This ring closes the front of a robot joint and clamps its output bearing. Depths run from the front face, where the robot's fixed link sits flat.

1. The housing's front face lies at 8 mm. On its 110 mm circle are twelve M5 threads for the link at 0°, 30° and so on, twelve M3 threads at 18.3°, 48.3° and so on, and four 4 mm dowels at 8.3° and each quarter turn, standing 3 mm proud.
2. The link's own four dowels enter 5 mm above those.
3. Bearing outer ring: 102 mm, from 3.5 to 11.5 mm. It must be gripped without play and centres this ring. The ring gear behind it is ground to each measured stack, which keeps the grip within 0.01 mm of the one drawn.
4. Shaft seal: 97 mm outside, 2.5 mm wide, round a turning 91 mm ring.
5. The link's screws pass 340 N m between link and housing.
6. Rain and dust; a film of anaerobic sealant closes the joint between this ring and the housing. 500 a year.

Seal and bearing must share one axis, so I turn both seats in one chucking, from 6061-T6 tube, and anodise the ring black. The bearing seat is 102.02 mm and starts at 3.53 mm, so its shoulder meets the bearing 0.03 mm before the flange meets the housing. That is the grip. The seal lies at 0.8 mm behind a lip of 95 mm bore.

The bearing does the centring, so the dowel holes have 0.03 mm of play and only set the angle. The M5 screws run straight through 5.3 mm holes into the housing. In such clear holes friction carries the torque: each screw's share is 340 / (0.055 × 12) = 515 N, which at a friction of 0.15 needs 3.4 kN of clamping, about half of what a tightened M5 of class 8.8 gives. 1.3 mm of metal stays between hole and bearing seat. The M3 holes have counterbores 7 mm wide and 1.7 mm deep for extra low heads. These heads are 1.5 mm high, so they lie 0.2 mm below the face. A depth of 1.5 mm would leave nothing for tolerance: in a counterbore cut 0.1 mm shallow the head would stand proud and the link would no longer lie flat. The face also has six blind 2 mm holes and an index dot.

CAD program (FreeCAD, mm):

```python
"""Front flange.

z = 0 is the front face, and depths run toward -z. Angles run anticlockwise from +x, seen from the front; the brief's 0° lies at 66.7°.
"""

import FreeCAD as App
import Part
from FreeCAD import Vector
from math import cos, radians, sin, tan


def polar(radius, angle):
    return (radius * cos(radians(angle)), radius * sin(radians(angle)))


def circle(radius, count, first=0):
    return [polar(radius, first + 360 / count * k) for k in range(count)]


EDGE = 0.3
DOWEL_PLAY = 0.03
ROLLER_PLAY = 0.02
NIP = 0.03  # grip on the bearing's outer ring, kept within 0.01 by grinding the ring gear behind it
DRILL_POINT = 118
REAM_STOCK, REAM_SHORT = 0.2, 0.7
FLANGE_D, FLANGE_BORE = 118.5, 95
RING_D = 91
FIXED_R, SCREW_AT, MOUNT_AT, DOWEL_AT = 55, 85, 96.7, 75
SMALL_R, SMALL_AT, DOT_R, DOT_AT = 50.5, 91, 57, 101.5
HOUSING_FRONT = 8
ROLLER_FRONT, ROLLER_REAR = 3.5, 11.5
ROLLER = (86, 102, ROLLER_REAR - ROLLER_FRONT)
FRONT_SEAL = (RING_D, 97, 2.5)
FRONT_SEAL_STATION = 0.8
FLANGE_SCREWS = circle(FIXED_R, 12, SCREW_AT)
MOUNTS = circle(FIXED_R, 12, MOUNT_AT)  # the fixed link: 12 x M5 on PCD 110
FLANGE_DOWELS = circle(FIXED_R, 4, DOWEL_AT)

# (diameter, depth at which it ends), front to rear
FLANGE_OUTSIDE = [(FLANGE_D, HOUSING_FRONT)]
FLANGE_INSIDE = [(FLANGE_BORE, FRONT_SEAL_STATION), (FRONT_SEAL[1], ROLLER_FRONT + NIP), (ROLLER[1] + ROLLER_PLAY, HOUSING_FRONT)]
FLANGE_CHAMFERS = {(FLANGE_D, 0): 0.4}

# places, d, depth, mouth, reamed, counterbore
FLANGE_HOLES = [
    # screw holes
    (FLANGE_SCREWS, 3.4, 8.5, 7.4, False, (7, 1.7)),  # the heads are 1.5 high and must stay below the face
    # mounting holes
    (MOUNTS, 5.3, 8.5, 5.8, False, None),
    # dowel holes
    (FLANGE_DOWELS, 4 + DOWEL_PLAY, 8.5, 4 + DOWEL_PLAY + 2 * 0.45, True, None),
    # small holes
    (circle(SMALL_R, 6, SMALL_AT), 2, 1, 2.3, False, None),
    # index dot
    ([polar(DOT_R, DOT_AT)], 1, 0.4, 0, False, None),
]


def contour(steps, side, chamfers):
    """(radius, z) along the outside (side 1) or the inside (side -1), front to rear, with the standing edges chamfered."""
    points, start = [], 0
    for k, (d, end) in enumerate(steps):
        for station, neighbour, way in ((start, k - 1, 1), (end, k + 1, -1)):
            rise = side * (d - steps[neighbour][0]) / 2 if 0 <= neighbour < len(steps) else 1
            size = chamfers.get((d, station), min(EDGE, round(rise / 4, 1), round((end - start) / 3, 1)))
            if size > 0:
                points += [(d / 2 - side * size, -station), (d / 2, -station - way * size)][::way]
            else:
                points.append((d / 2, -station))
        start = end
    return points


def turn(points):
    corners = [Vector(r, 0, z) for r, z in points]
    section = Part.Face(Part.makePolygon(corners + corners[:1]))
    return section.revolve(Vector(0, 0, 0), Vector(0, 0, 1), 360)


def hole_shape(d, depth, mouth, reamed, counterbore):
    """What one hole takes away, from z = 0 downward."""
    steps = [counterbore] if counterbore else []
    steps.append((d, depth))
    if reamed:
        steps.append((d - REAM_STOCK, depth + REAM_SHORT))
    points, start = [(0, 0)], 0
    if mouth:
        points.append((mouth / 2, 0))
        start = (mouth - steps[0][0]) / 2
    for step_d, end in steps:
        points += [(step_d / 2, -start), (step_d / 2, -end)]
        start = end
    points.append((0, -start - steps[-1][0] / 2 / tan(radians(DRILL_POINT / 2))))
    return turn(points)


outside = contour(FLANGE_OUTSIDE, 1, FLANGE_CHAMFERS)
inside = contour(FLANGE_INSIDE, -1, FLANGE_CHAMFERS)
flange = turn(outside + inside[::-1])

cuts = []
for places, *sizes in FLANGE_HOLES:
    shape = hole_shape(*sizes)
    cuts += [shape.translated(Vector(x, y, 0)) for x, y in places]

result = flange.cut(cuts)
Part.show(result)
```
